Each end of a gas spring that holds up a heavy glazed lid needs an anchor. Two springs per table and 100 tables a year make 400 anchors, all to one design.

The spring pushes with 250 N, in a plane parallel to the anchor's upright face. Its 3 mm eye turns on a shoulder screw with a 6 mm shoulder, 4 mm long, and an M4 thread 6 mm long. The screw's axis must be 12.5 mm from the mounting surface.

Lower anchors stand on a 1.5 mm steel ledge, with the screw 18 mm from the ledge's free edge. Upper ones hang from the 1.5 mm steel top of the lid. There a 3 mm steel side wall stands 33 mm behind the face that the eye runs against, and may be used for support. The lid moves through 50°, by hand, indoors.

An angle in 4 mm S235 suits both places: its foot welds to the thin sheet and its leaf carries the screw. The thickness is there for the thread. It gives M4 nearly six turns, so no nut is needed behind the leaf, where a spanner would hardly reach.

The leaf is 21.5 mm high, leaving 9 mm above the screw's axis, and 22 mm wide, which keeps it 7 mm inside the ledge's edge. Stress is low. The push acts about 4 mm from the middle of the leaf: 250 × 4 / (22 × 4² / 6) = 17 MPa. Bending along the leaf adds at most 250 × 12.5 / (4 × 22² / 6) = 10 MPa.

The foot is 33 mm long. On the lid it just reaches the side wall and is welded to that too, so the thin top does not take the push alone. Below, the same length spreads the load along the ledge. The hole is tapped after bending.

CAD program (CadQuery, mm):

```python
"""Strut bracket."""

import cadquery as cq

SHOULDER_L = 4
LID_L = 1120
RIM_T = 3
STRUT_Y = 522
STRUT_HOLE = 12.5
STRUT_T = 4


def angle(t, foot, leaf, width):
    """A bracket: foot on z = 0 along +y, leaf along +z with its outer face on y = 0."""
    return (
        cq.Workplane("YZ")
        .moveTo(0, leaf)
        .lineTo(0, 2 * t)
        .tangentArcPoint((2 * t, 0), relative=False)
        .lineTo(foot, 0)
        .lineTo(foot, t)
        .lineTo(2 * t, t)
        .tangentArcPoint((t, 2 * t), relative=False)
        .lineTo(t, leaf)
        .close()
        .extrude(width / 2, both=True)
    )


bracket = (
    angle(STRUT_T, LID_L / 2 - RIM_T - STRUT_Y - SHOULDER_L / 2, STRUT_HOLE + 9, 22)  # on the lid its foot reaches the rim
    .copyWorkplane(cq.Workplane("XZ"))
    .moveTo(0, STRUT_HOLE)
    .circle(4 / 2)
    .cutThruAll()
)

result = bracket
```
